Payloads for a cargo drone ride on a flat plate that slides in sideways between two rails. This is the front one.

Datum: centre of the mount, on the plate's middle plane; x to the right as seen from in front of the drone, y to the rear, z up.

- Plate: 3 mm thick, 116 mm long in x, its front edge at y = −59.8. It enters from +x.
- It stops with its leading end at x = −58, against a 3 x 10 mm dowel.
- Mounting face: flat, at z = 6.85. Two M4 screws come down at x = ±39, y = −65 and reach 8 mm below it.
- Load: half of 152 N, downward.
- The plate is changed several times a day, in grit and rain, by feel.
- 60 a year.

The plate slides here daily in grit, so I mill the rail from 6061 and hard anodise it. The groove is 3.3 mm high and 5 mm deep, which gives the 3 mm plate 0.3 mm of play and holds 4.8 mm of its edge.

Below the groove a 2.5 mm lip carries 76 N. Even with the load at its tip, 76 × 5 N mm over 116 mm of length is about 3 MPa.

At the entry end the groove flares over 8 mm to 6.7 mm high, so the plate finds it by feel. At the other end a 3.03 mm hole takes the dowel, bonded in, at x = −59.5.

The body is 7.5 mm deep from front to back and widens to 15 mm only at the two tapped ears. The top is relieved by 2.5 mm except for a 14 mm pad at each screw, so the rail seats where it is clamped.

CAD program (FreeCAD, mm):

```python
"""Front rail."""

import math

import FreeCAD as App
import Part
from FreeCAD import Vector

BOND_GAP = 0.03
POST_X = 39
RAIL_Y, RAIL_W, RAIL_H, RAIL_L, RAIL_SCREW_Y, GROOVE_DEEP, GROOVE_W, GROOVE_DROP = 55, 15, 11, 126, 65, 5, 3.3, 6.85
SLIDE_L = 116
STOP_D = 3
STOP_Y = 58
FLARE = 1.7
FLARE_L = 8
STOP_X = -(SLIDE_L + STOP_D) / 2
RAIL_RELIEF = 2.5
RAIL_PAD = 14
BOSS_END = 88
RAIL_BOTTOM = GROOVE_DROP - RAIL_H


def outline(corners):
    """A polygon; a third number rounds that corner."""
    points = [Vector(x, y, 0) for x, y, *_ in corners]
    bends = []
    for i, (x, y, *radius) in enumerate(corners):
        corner = points[i]
        if not radius:
            bends.append((corner, None, corner))
            continue
        r = radius[0]
        u = (points[i - 1] - corner).normalize()
        v = (points[(i + 1) % len(points)] - corner).normalize()
        half = u.getAngle(v) / 2
        start = corner + u * (r / math.tan(half))
        end = corner + v * (r / math.tan(half))
        middle = corner + (u + v).normalize() * (r / math.sin(half) - r)
        bends.append((start, middle, end))
    edges = []
    for i, (start, middle, end) in enumerate(bends):
        edges.append(Part.LineSegment(bends[i - 1][2], start).toShape())
        if middle is not None:
            edges.append(Part.Arc(start, middle, end).toShape())
    return Part.Face(Part.Wire(edges))


def drill(x, y, d):
    return Part.makeCylinder(d / 2, RAIL_H + 2, Vector(x, y, RAIL_BOTTOM - 1))


def rail_features(plan):
    """The origin is on the slide's middle plane; the rail lies on the +y side."""
    rail = plan.translated(Vector(0, 0, RAIL_BOTTOM)).extrude(Vector(0, 0, RAIL_H))
    groove = Part.makeBox(2 * RAIL_L, RAIL_Y + GROOVE_DEEP, GROOVE_W, Vector(-RAIL_L, 0, -GROOVE_W / 2))
    rail = rail.cut(groove)

    x0, x1 = RAIL_L / 2 - FLARE_L, RAIL_L / 2
    z0, z1 = GROOVE_W / 2, GROOVE_W / 2 + FLARE
    mouth = Part.makePolygon([Vector(x, RAIL_Y, z) for x, z in ((x0, z0), (x1, z1), (x1, -z1), (x0, -z0), (x0, z0))])
    rail = rail.cut(Part.Face(mouth).extrude(Vector(0, GROOVE_DEEP, 0)))  # the mouth

    inner, outer = POST_X - RAIL_PAD / 2, POST_X + RAIL_PAD / 2
    for x0, x1 in ((-RAIL_L, -outer), (-inner, inner), (outer, RAIL_L)):  # it bears only round its screws
        rail = rail.cut(Part.makeBox(x1 - x0, BOSS_END, RAIL_RELIEF, Vector(x0, 0, GROOVE_DROP - RAIL_RELIEF)))
    for x in (-POST_X, POST_X):
        rail = rail.cut(drill(x, RAIL_SCREW_Y, 4))
    return rail


def rail_plan():
    end, back, thin = RAIL_L / 2, RAIL_Y + RAIL_W, RAIL_Y + GROOVE_DEEP + 2.5
    ear = [(end, thin, 2), (POST_X + 14, thin, 5), (POST_X + 5, back, 4), (POST_X - 5, back, 4), (POST_X - 14, thin, 5)]
    return outline([(-end, RAIL_Y), (end, RAIL_Y), *ear, *[(-x, *rest) for x, *rest in reversed(ear)]])


part = rail_features(rail_plan())
part = part.cut(drill(STOP_X, STOP_Y, STOP_D + BOND_GAP)).removeSplitter()

result = part.mirror(Vector(0, 0, 0), Vector(0, 1, 0))
Part.show(result)
```
